Each lower roll shaft of our ring bender runs in a greased housing tube, and scale falls off the stock right in front of it. We need the cap that holds a lip seal in the tube's front end: two per machine, 300 a year.

The tube is 120 mm outside, with an 85 mm bearing bore and four M6 threads, 14 deep, at ±36 by ±36 mm from its axis. The seal is 65 x 80 x 8 mm and runs on a 65 mm collar at 19.4 rpm. It has to sit true to the shaft.

Measured from the tube's end face, the roll turns 9 mm in front and covers the whole cap, so nothing may reach that far. Inside the tube, keep clear of the bearing, which starts 6 mm in. A sheet cover with a 124 mm hole must still pass over the cap. The only load is the seal's press fit.

With 9 mm between tube and roll, the cap can be little thicker than its seal. I make it 8 mm, the seal's own width, which leaves 1 mm to the turning roll. The four M6 screws are countersunk for the same reason.

A spigot of 84.9 mm enters the tube's bearing bore and centres the seal on the shaft, which screws in clearance holes would not do. It is 3 mm long and stops 3 mm short of the bearing. Its own bore is 73 mm, so it also forms the ledge that the 80 mm seal is pressed against, and clears the 65 mm collar by 4 mm all round.

Outside it matches the tube's 120 mm, so the sheet cover passes with 2 mm to spare.

The cap is turned from C45. Spigot and seal seat share one axis but lie on opposite faces, so the cap is turned round between them. Spigot and rim are cut in one clamping; the rim is then held in soft jaws, bored to fit it, while the seat is cut.

The part in build123d (millimetres):

```python
"""Front cap. Its outer face, toward the roll, is at z = 0; z runs into the tube, whose end face is at z = 8."""

from build123d import *

RIGHT = (1, 0, 0)
REAR = (0, 1, 0)
UP = (0, 0, 1)
ORIGIN = (0, 0, 0)
SIDES = (1, -1)
CUT = Mode.SUBTRACT
CLEAR = {4: 4.5, 5: 5.5, 6: 6.6, 8: 9, 10: 11, 12: 13.5}
COLLAR_D = 65
BOSS_D = 120
CUP_D = 85
FRONT_CAP_T = 8
CAP_SCREWS = [(a * 36, b * 36) for a in SIDES for b in SIDES]
SEAL_W = 8
FRONT_SEAL_D = 80
FRONT_PASSAGE = COLLAR_D + 8
NUT_ROOM = 78
SEAL_LIP = 2.5
CAP_SPIGOT = 3
SLIDE_W = 100
SLIDE_H = 106
SLIDE_CAP_W = SLIDE_W - 1


def at(point, axis=UP, x_dir=None):
    """The place at a point whose z runs along axis."""
    return Location(Plane(origin=point, x_dir=x_dir or (UP if abs(Vector(axis).Z) < 1e-6 else RIGHT if abs(Vector(axis).X) < 1e-6 else REAR), z_dir=axis))


def outline(points, plane=Plane.XZ):
    """A polygon; on Plane.XZ it is a half section to revolve about z."""
    with BuildSketch(plane) as sketch:
        Polygon(*points, align=None)
    return sketch.sketch


def steps(start, *lands, edge=1):
    """Half section of a shaft from (diameter, end) lands, with both ends chamfered."""
    points, z = [], start
    for d, end in lands:
        points += [(d / 2, z), (d / 2, end)]
        z = end
    first, last = points[0][0], points[-1][0]
    return outline([(0, start), (first - edge, start), (first, start + edge), *points[1:-1], (last, z - edge), (last - edge, z), (0, z)])


def rounded(width, height, radius, plane=Plane.XY, centre=(0, 0)):
    with BuildSketch(plane) as sketch:
        with Locations(centre):
            RectangleRounded(width, height, radius)
    return sketch.sketch


def boss(start, along, d, length):
    with Locations(at(start, along)):
        Cylinder(d / 2, length, align=(Align.CENTER, Align.CENTER, Align.MIN))


def holes(starts, along, *section):
    """Holes of one half section, (diameter, depth) from the mouth inward."""
    face = Face(Wire.make_polygon([ORIGIN, *((d / 2, 0, z) for d, z in section)]))
    with Locations(*[at(start, along) for start in starts]):
        add(Solid.revolve(face, 360, Axis.Z), mode=CUT)


def bore(starts, along, d, depth):
    holes(starts, along, (d, 0), (d, depth), (0, depth))


def countersink(starts, along, d, depth):
    """Clearance holes for ISO 10642 screws."""
    holes(starts, along, (2.24 * d, 0), (CLEAR[d], (2.24 * d - CLEAR[d]) / 2), (CLEAR[d], depth), (0, depth))


def circles(part, *places):
    """The part's round edges about z at these (diameter, z)."""
    return part.edges().filter_by(GeomType.CIRCLE).filter_by(lambda edge: any(abs(2 * edge.radius - d) + (edge.arc_center - Vector(0, 0, z)).length < 0.002 for d, z in places))


square = False
t = FRONT_CAP_T
seal_d = FRONT_SEAL_D
passage = FRONT_PASSAGE
spigot = CAP_SPIGOT
over_nut = False
width = SLIDE_CAP_W

with BuildPart() as part:
    if square:
        extrude(rounded(SLIDE_H, width, 1), t, dir=UP)
    else:
        revolve(steps(0, (BOSS_D, t), edge=0.5), Axis.Z)
    boss((0, 0, t), UP, CUP_D - 0.08, spigot)
    chamfer(circles(part, (CUP_D - 0.08, t + spigot)), 0.5)
    holes([ORIGIN], UP, (seal_d + 1, 0), (seal_d, 1), (seal_d, SEAL_W), (passage, SEAL_W), (passage, t + spigot), (0, t + spigot))
    if over_nut:
        bore([(0, 0, SEAL_W + SEAL_LIP)], UP, NUT_ROOM, t)
    countersink([(x, y, 0) for x, y in CAP_SCREWS], UP, 6, t)

result = part.part
```
